Closes the belt drive on the left of a welding robot's forearm. This side often meets fixtures first, so expect knocks as well as spatter.

Datum: the wrist axis on the arm's rim face, X forward, Z up. The rim follows an R50 round the axis, an R22 at X −317/Z 19 and an R34 at −305/58, joined by straight tangents to a hollow R350 at −222/−342 below and an arched R450 at −230/−357 above, with R7 ears round the threads at −117/−5 and −100/71. Nine M4 threads, 10 mm deep, lie at X/Z −324/13, −324/75, −248/15, −180/82, −117/−5, −100/71, −46/−27, −34/51 and 45.5/0.

Pulleys and shaft ends stand up to 14 mm above the rim face. The joint is bedded in sealant. Outside, stay within 25 mm of the rim face. Make 400 a year at low tooling cost.

Knocks call for a stiff shell, and the curved outline would need joined walls in sheet metal. Sand casting in A356 gives it in one piece; 400 a year does not justify a die. Only the rim face and the screw holes are machined.

The cover is 22 mm high with 4 mm walls, so there is 18 mm inside and 4 mm over the pulleys. Its outline matches the arm's rim. Sides with 3° of draft and a 13 mm rounded edge leave the sand cleanly and slide off a fixture.

The nine screws stand in Ø8.5 wells, which leave 8 mm of metal under each head. Most heads lie below the surface, safe from knocks. Inside, solid columns surround the wells. Alone, the Ø16 column at −324/13 would stand only 1.4 mm off the wall at the rim, and sand that thin breaks away in the mould. So a rib as wide as the column fills this gap from the roof to the rim; a thicker column would still leave sharp wedges of sand at its sides. Two of the screws lie near the edge of the outline, so small ears widen the rim there. Those two wells, and the one at the front end, are partly open to the side.

The part in FreeCAD (millimetres):

```python
"""Left belt cover. The brief's datum lies at X 620, Y 74, Z 0 here, and the cover rises from it toward +Y."""

import math
import FreeCAD as App
import Part
from FreeCAD import Vector

UPPER_ARM = 620
STOCK = 2  # on the machined faces of castings
CLEAR = {3: 3.4, 4: 4.5, 5: 5.5, 6: 6.6, 8: 9, 10: 11, 12: 13.5}
RECESS = 3  # depth of the pilots on the reducers' outputs
J4_OUTPUT_X = 262
COVER_FLANGE = 8
CHEEK = [(303, 19, 22), (398, -342, -350), (UPPER_ARM, 0, 50), (390, -357, 450), (315, 58, 34)]
CHEEK_OUT = 74
COVER_H = 22
COVER_EDGE = 13
COVER_SCREWS = [(296, 13), (296, 75), (372, 15), (440, 82), (503, -5), (520, 71), (574, -27), (586, 51), (665.5, 0)]
COVER_RIB = (289, 7)  # the first screw's column runs out to here, into the wall: sand can't fill the slit between them
UP, DOWN = Vector(0, 1, 0), Vector(0, -1, 0)


def outline(wheels, y, inset=0):
    """The wire of a taut line at height y that runs round circles (x, z, radius); a negative radius is a hollow bend."""
    wheels = [(u, v, r - inset) for u, v, r in wheels]
    pairs = list(zip(wheels, wheels[1:] + wheels[:1]))
    normals = [math.atan2(b[1] - a[1], b[0] - a[0]) - math.acos((a[2] - b[2]) / math.hypot(b[0] - a[0], b[1] - a[1]))
               for a, b in pairs]

    def rim(wheel, angle):
        u, v, r = wheel
        return Vector(u + r * math.cos(angle), y, v + r * math.sin(angle))

    edges = []
    for k, (a, b) in enumerate(pairs):
        before, after = normals[k - 1], normals[k]
        turn = (after - before) % math.tau - (math.tau if a[2] < 0 else 0)
        edges.append(Part.Arc(rim(a, before), rim(a, before + turn / 2), rim(a, after)).toShape())
        edges.append(Part.LineSegment(rim(a, after), rim(b, after)).toShape())
    return Part.Wire(edges)


def block(wheels, y0, y1, draft=1.5, edge=0, inset=0):
    """An outline drawn from y0 to y1 with draft, its far edge rounded."""
    far_inset = inset + abs(y1 - y0) * math.tan(math.radians(draft))
    solid = Part.makeLoft([outline(wheels, y0, inset), outline(wheels, y1, far_inset)], True, True)
    if edge:
        solid = solid.makeFillet(edge, [e for e in solid.Edges if abs(e.CenterOfMass.y - y1) < 1e-4])
    return solid


def boss(point, way, d, height, draft=2):
    return Part.makeCone(d / 2, d / 2 - height * math.tan(math.radians(draft)), height, point, way)


ROOT_FACE = J4_OUTPUT_X - RECESS
CHEEK_BOX = ((ROOT_FACE + UPPER_ARM + 54) / 2, 22), (UPPER_ARM + 60 - ROOT_FACE, 156)  # middle and size of the face that takes a belt cover
COVER_RIM = CHEEK_OUT - STOCK
COVER_TOP = CHEEK_OUT + COVER_H


def belt_cover_outside():
    cover = block(CHEEK, COVER_RIM, COVER_TOP, 3, COVER_EDGE)
    ears = [boss(Vector(x, COVER_RIM, z), UP, 14.5, COVER_FLANGE + STOCK + 1, 1) for x, z in COVER_SCREWS[4:6]]
    return cover.fuse(ears).removeSplitter()


def belt_cover_core():
    """The room of the belt."""
    room = block(CHEEK, COVER_RIM, COVER_TOP - 4, 3, COVER_EDGE - 4, 4)
    columns = [boss(Vector(x, COVER_TOP, z), DOWN, 16, COVER_H + STOCK + 1) for x, z in COVER_SCREWS[1:]]
    columns.append(block([(x, z, 8) for x, z in (COVER_SCREWS[0], COVER_RIB)], COVER_TOP, COVER_RIM - 1, 2))
    for column in columns:
        room = room.cut(column)
    return room


def belt_cover_cuts():
    (x, z), (length, width) = CHEEK_BOX
    cuts = [Part.makeBox(length, 3 * STOCK, width, Vector(x - length / 2, CHEEK_OUT - 3 * STOCK, z - width / 2))]
    for x, z in COVER_SCREWS:
        cuts.append(Part.makeCylinder(8.5 / 2, COVER_H - COVER_FLANGE, Vector(x, COVER_TOP, z), DOWN))
        cuts.append(Part.makeCylinder(CLEAR[4] / 2, COVER_FLANGE + 1, Vector(x, CHEEK_OUT + COVER_FLANGE, z), DOWN))
    return cuts


piece = belt_cover_outside().cut(belt_cover_core())
for cut in belt_cover_cuts():
    piece = piece.cut(cut)

result = piece.removeSplitter()
Part.show(result)
```
